- Keeps cables off a fast shaft: five lines pass through a robot's hollow roll joint, whose input shaft spins round them at up to 3,750 rpm.
- Lines: two of 4.5 mm and three of 4 mm, threaded one at a time.
- Datum: a flat seat on the turning forearm side, Ø44, with an 18 H7 bore. The seat can be tapped.
- The spinning shaft's bore is Ø19.5, on the same axis.
- A lip seal for Ø18 lies from 76 to 80 mm behind the seat and keeps gear grease from the cables. The part turns in it at up to 75 rpm.
- No load but the cables' rubbing.
- 200 a year, in dry air with some grease.

The shaft's 19.5 mm bore and the 18 mm seal leave little room, so the wall must be thin and the surface slippery. Acetal suits both: it doesn't chafe cable sheaths. At the seal it slides at only π × 0.018 × 1.25 = 0.07 m/s.

Outside diameter is 17.95 mm, which leaves about 0.8 mm to the spinning shaft all round. A 14.5 mm bore leaves a 1.7 mm wall, and the five lines fill 42% of the bore, so they can still be drawn through singly.

The tube reaches 81 mm behind its seat, just past the seal. A Ø40 flange, 3 mm thick, with three M3 holes on Ø32 holds it at the forearm end, where it can be withdrawn forward. It is turned from bar against the tailstock, as a slender tube would bend away from the tool, and drilled through.

CAD program (CadQuery, mm):

```python
"""J4 guide tube. J4 is the roll joint. z = 0 is the flange's front face; the seat lies at z = 3, and z runs back toward the seal."""

import cadquery as cq

LEAD_IN = 0.5
CLEARANCE = 3.4  # M3

J4_TUBE = (18, 15.5)

flange_r, flange_t = 40 / 2, 3
outside_r = (J4_TUBE[0] - 0.05) / 2
inside_r = (J4_TUBE[1] - 1) / 2
length = 84

points = [
    (flange_r - LEAD_IN, 0),
    (flange_r, LEAD_IN),
    (flange_r, flange_t - LEAD_IN),
    (flange_r - LEAD_IN, flange_t),
    (outside_r, flange_t),
    (outside_r, length - LEAD_IN),
    (outside_r - LEAD_IN, length),
    (inside_r + LEAD_IN, length),
    (inside_r, length - LEAD_IN),
    (inside_r, LEAD_IN),
    (inside_r + LEAD_IN, 0),
]

part = cq.Workplane("XZ").polyline(points).close().revolve(360, (0, 0), (0, 1))

# Clearance holes in the flange
screw_holes = (
    cq.Workplane("XY", origin=(0, 0, -0.5))
    .polarArray(32 / 2, 0, 360, 3)
    .circle(CLEARANCE / 2)
    .extrude(flange_t + 1)
)

result = part.cut(screw_holes)
```
